The end cover of a robot is a rolled sheet of 1.5 mm aluminium 5052 that widens upward, and each slanting side edge needs a return to stiffen it and hide the space behind. Taken from the foot of that edge, a straight line to its head is 125.8 mm long; the edge itself bows 6.1 mm forward of the line, at 60.8 mm along it, and lies in one plane. In that plane the steered leg, which carries the wheel, leaves 47 mm behind the line, door frames and kerbs strike the cover, and the yearly need is 800.

A flange folded along a bowed edge would have to stretch or buckle. Since the edge lies in one plane, a flat piece can follow it, so I laser-cut the return and weld it behind the cover.

Its front is an arc through foot, middle and head of the edge, 6.1 mm proud of the straight line, and meets the sheet without a gap. The back is straight and 30 mm behind that line, which makes a deep rib and keeps 17 mm of the room that the leg leaves. The leg passes at a slant to the piece, so its corner comes within 6.6 mm of the back edge; the tyre stays 10 mm off, even with the suspension fully pressed in. Toward the foot the piece tapers to 3 mm over the last 22 mm; at the head it is cut slightly aslant.

The sheet is 1.5 mm 5052 like the cover, so neither side burns through first in welding, and both are powder-coated together.

The part in CadQuery (millimetres):

```python
"""End wing. Flared return, welded behind each slanting edge of the end cover."""

from math import cos, radians, sin
import cadquery as cq

PLATE_Z = 279
KEEL_T = 2
KEEL_HALF_L = 236
COVER_T = 1.5
END_X = KEEL_HALF_L + KEEL_T + COVER_T
END_KNEE_Z = 172
END_TOP_X = 296.5
END_R = 230
END_LEANS, END_HALVES = (40, 27.5, 15), (84, 119, 161)  # along the rolled face, from its foot
END_WING = 30
Y = cq.Vector(0, 1, 0)


def end_way(lean):
    """Up the end cover's face, where it leans so far."""
    return cq.Vector(sin(radians(lean)), 0, cos(radians(lean)))


def meet(start, lean, other, other_lean):
    """Where two leaning faces meet."""
    return start + end_way(lean) * ((other - start).cross(end_way(other_lean)).y / end_way(lean).cross(end_way(other_lean)).y)


END_KNEE, END_TOP = cq.Vector(END_X, 0, END_KNEE_Z), cq.Vector(END_TOP_X, 0, PLATE_Z)
END_APEX = meet(END_KNEE, END_LEANS[0], END_TOP, END_LEANS[2])
END_CENTRE = END_APEX - end_way(END_LEANS[1] + 90) * ((END_R + COVER_T) / cos(radians(END_LEANS[1] - END_LEANS[2])))


def end_edge(side):
    """Foot, middle and head of the line on which a wing meets the end cover."""
    return [END_CENTRE + end_way(lean + 90) * (END_R - 0.1) + Y * (side * (half - 0.3)) for lean, half in zip(END_LEANS, END_HALVES)]


def wing_plane(side):
    """x runs up the wing's front edge, y back from the cover."""
    foot, middle, head = end_edge(side)
    return cq.Plane(origin=foot, xDir=head - foot, normal=(middle - foot).cross(head - foot))


foot, middle, head = [wing_plane(1).toLocalCoords(p) for p in end_edge(1)]
wing = (
    cq.Workplane("XY")
    .moveTo(foot.x, foot.y)
    .threePointArc((middle.x, middle.y), (head.x, head.y))
    .lineTo(head.x - 4, END_WING)
    .lineTo(22, END_WING)
    .lineTo(0, 3)
    .close()
    .extrude(COVER_T)
)

result = wing
```
